- A lid for the underside of a robot's elbow, hiding a ring of screws and a grease nipple.
- Opening: 200 mm across, in a round steel barrel of 230 mm outside diameter, with 1 mm chamfers at both edges.
- The barrel's end face has four M4 threads on a 214 mm circle, at 45° to the arm.
- It faces down, over bags and people, so nothing should stand out far or catch.
- It is taken off for each grease change, in a dusty hall, and bears only its own weight.
- One per robot, 100 a year.

Since it carries only itself, the lid is a flat disc of 2 mm DC01 sheet, laser cut and painted.

Its diameter of 226 mm lies between two limits. It covers the 200 mm opening by 13 mm all round, and it stays 1 mm inside the 228 mm flat that the barrel's chamfer leaves, so no edge hangs over to catch a sleeve or a bag.

Four 4.5 mm holes on the 214 mm circle take M4 screws with some play. Four short screws keep a grease change quick, and low round heads under a 2 mm sheet stand out little. There is no gasket: the grease room is sealed further up, and this lid only keeps dust off the nipple and the screws.

The part in CadQuery (millimetres):

```python
"""Hub cover."""

import cadquery as cq

CLEAR = {3: 3.4, 4: 4.5, 5: 5.5, 6: 6.6, 8: 9, 10: 11, 12: 13.5}
HUB_COVER_D = 226
HUB_COVER_T = 2
HUB_COVER_CIRCLE = 214

result = (
    cq.Workplane("XY")
    .circle(HUB_COVER_D / 2)
    .extrude(HUB_COVER_T)
    .faces(">Z")
    .workplane(origin=(0, 0, HUB_COVER_T))
    .polarArray(HUB_COVER_CIRCLE / 2, 45, 360, 4)
    .hole(CLEAR[4])
)
```
